Each side of a robot's wrist has a round belt chamber closed by a thin cap, and dust and splashes must stay out (IP64, 0 to 40 °C). You're designing the seal under the cap.

The cast face round the chamber is flat, from the bore's edge at 110 mm to 132 mm in diameter. Six M4 screws hold the cap, evenly spaced on a 120 mm circle, so they stand 60 mm apart. The cap is aluminium sheet, only 2.5 mm thick, and must not bow between them. It may stand up to 2 mm off the face. Fitters take it off to change a belt and put it back. With two chambers per robot we need 240 a year.

The cap decides the material. Solid rubber squeezed by a third would push back with kilonewtons and lift a 2.5 mm sheet between its screws. Soft closed-cell EPDM foam needs only about 50 kPa. Over 4,100 mm² that is some 200 N, or 35 N a screw, and closed cells don't soak up water.

The ring is cut 1.5 mm thick and the screws are drawn down until it is 1 mm. That takes up small waves in cap and casting.

It runs from 109 to 131 mm in diameter, which covers nearly the face's whole width. The 4.5 mm screw holes sit in the middle of it, with 3.25 mm of foam on either side, so the seal passes unbroken both inside and outside the screws. Laser cutting from sheet needs no die, which 240 a year wouldn't repay.

The part in build123d (millimetres):

```python
"""Cap gasket."""

import math
from build123d import *

CLEAR = {3: 3.4, 4: 4.5, 5: 5.5, 6: 6.6, 8: 9, 10: 11, 16: 17.5}


def ring(count, circle, start=0):
    """Spots on a bolt circle."""
    turns = [math.radians(start + 360 * k / count) for k in range(count)]
    return [(circle / 2 * math.cos(t), circle / 2 * math.sin(t)) for t in turns]


def disc(d, plane=Plane.XY):
    return Face(Wire.make_circle(d / 2, plane))


CHEEK_R = 66
CHEEK_BORE = 109
CAP_SPOTS = {-1: ring(6, 120, 30), 1: ring(6, 120, 30)}
GASKET_T = 1.5


def plate(face, thick, *holes):
    """holes: (diameter, spots), or a face to cut out."""
    with BuildPart() as sheet:
        with BuildSketch():
            add(face)
            for hole in holes:
                if isinstance(hole, Face):
                    add(hole, mode=Mode.SUBTRACT)
                else:
                    with Locations(*hole[1]):
                        Circle(hole[0] / 2, mode=Mode.SUBTRACT)
        extrude(amount=thick)
    return sheet.part


result = plate(disc(2 * CHEEK_R - 1), GASKET_T, (CLEAR[4], CAP_SPOTS[1]), (CHEEK_BORE, [(0, 0)]))
```
